People lean on the overhanging half-round ends of a cabinet's top with up to 500 N, and the sliding door below jams if the top sags towards the bottom board. This hidden part ties the two boards together, 332 mm apart, in each end. From the centre of the half-round, its middle lies 174.5 mm out along the cabinet's length, where both boards are bored for two 8 mm dowels, 16 mm either side of the long centre line. The dowels are 30 mm long and go 11 mm into each board. The inside of the door sweeps round at a radius of 205 mm, and nothing may touch it. The air is that of a heated room, and 2,000 are needed a year.

The part is a short strut that nobody sees, so a plain sawn piece of 18 mm MDF will do, without veneer.

It is 332 mm long and 70 mm wide, and stands with its width across the cabinet. Its outer corners then lie 187 mm from the centre of the round end, 18 mm clear of the door. As a strut with free ends it buckles at about π² × 3,000 × 34,020/332² = 9 kN, far above 500 N.

Each end has two 8 mm dowel bores, 22 mm deep. They leave 5 mm of board on either side and 15 mm to the edges. Two dowels stop the post from turning towards the door, and glue lets it hold the boards against parting as well as closing.

CAD program (CadQuery, mm):

```python
"""End post. It lies flat, with its height along y, its lower end on y = 0, its width centred on x = 0 and a face on z = 0."""

import cadquery as cq

HEIGHT = 579
BOARD = 18
UNDERSIDE = 211
FLOOR, CEILING = UNDERSIDE + BOARD, HEIGHT - BOARD
INSIDE = CEILING - FLOOR
POST_W = 70
POST_DOWEL_Y = 16
DOWEL_D, DOWEL_L, DOWEL_IN_FACE = 8, 30, 11
DOWEL_DEEP = DOWEL_L - DOWEL_IN_FACE + 3
POST_HOLES = [(y, POST_DOWEL_Y, DOWEL_D, DOWEL_DEEP) for y in (0, INSIDE)]
width = POST_W
holes = POST_HOLES

board = cq.Workplane("XY", origin=(0, 0, -BOARD)).box(
    width, INSIDE, BOARD, centered=(True, False, False)
)
for y, offset, bore, depth in holes:
    board = (
        board.faces(">Y" if y else "<Y")
        .workplane(centerOption="CenterOfMass")
        .rarray(2 * offset, 1, 2, 1)
        .hole(bore, depth)
    )

result = board
```
